The upper end of a router's ball screw hangs in two angular contact bearings, clamped by a nut on the screw's journal. The journal's thread doesn't reach down to the bearings, so something has to pass the nut's force to them.

Heights are from the upper bearing's top face:
- journal: 15 mm, with an M15 × 1 thread from 8 to 22 mm;
- bearing's inner ring: 20.4 mm across, with a seal just outside it;
- a fixed cap round the journal, bore 27 mm, 8 mm high, with four M4 screw heads on it that reach 12 mm;
- nut: 25 mm across, 9 mm high, tightened with a hook spanner from the side.

The screw's thrust reaches 5.4 kN. The part turns with the screw. 20 a year.

A plain ring does it, turned and bored from free-cutting steel in one clamping, so that its bore is square to its face.

Its length may lie anywhere between 8 mm, where the thread starts, and 13 mm, where the nut would run off the top. I take 10 mm. The nut then sits fully on the thread and 2 mm above the cap. Its upper 7 mm stands clear of the cap's screw heads, and there a spanner reaches its slots.

The outside is 20 mm, just less than the inner ring, so the spacer presses on that ring only and never rubs the seal. The bore is 15.03 mm, which slides over the journal without a press. A 0.5 mm lead-in at one end helps it start, so that end goes on first. That end is the weakest, with 112 mm² of face, and 5,400 / 112 gives 48 MPa. The nut's own preload comes on top, and there is ample strength for it.

The part in FreeCAD (millimetres):

```python
"""Bearing spacer, drawn with its lead-in up; that end goes onto the journal first."""

import FreeCAD as App
import Part
from FreeCAD import Vector

LEAD_IN = 0.5
SCREW_D = 20
JOURNAL = 15
SPACER_L = 10
SPACER_BORE = JOURNAL + 0.03


def seat(part, d, top, depth):
    """A bore on the z axis with a lead-in at its top."""
    lead_in = Part.makeCone(d / 2, d / 2 + LEAD_IN, LEAD_IN, Vector(0, 0, top - LEAD_IN))
    return part.cut(disc(d, top - depth, top)).cut(lead_in)


def disc(d, low, high):
    """A cylinder on the z axis."""
    return Part.makeCylinder(d / 2, high - low, Vector(0, 0, low))


part = disc(SCREW_D, 0, SPACER_L)
part = seat(part, SPACER_BORE, SPACER_L, SPACER_L)

result = part
Part.show(result)
```
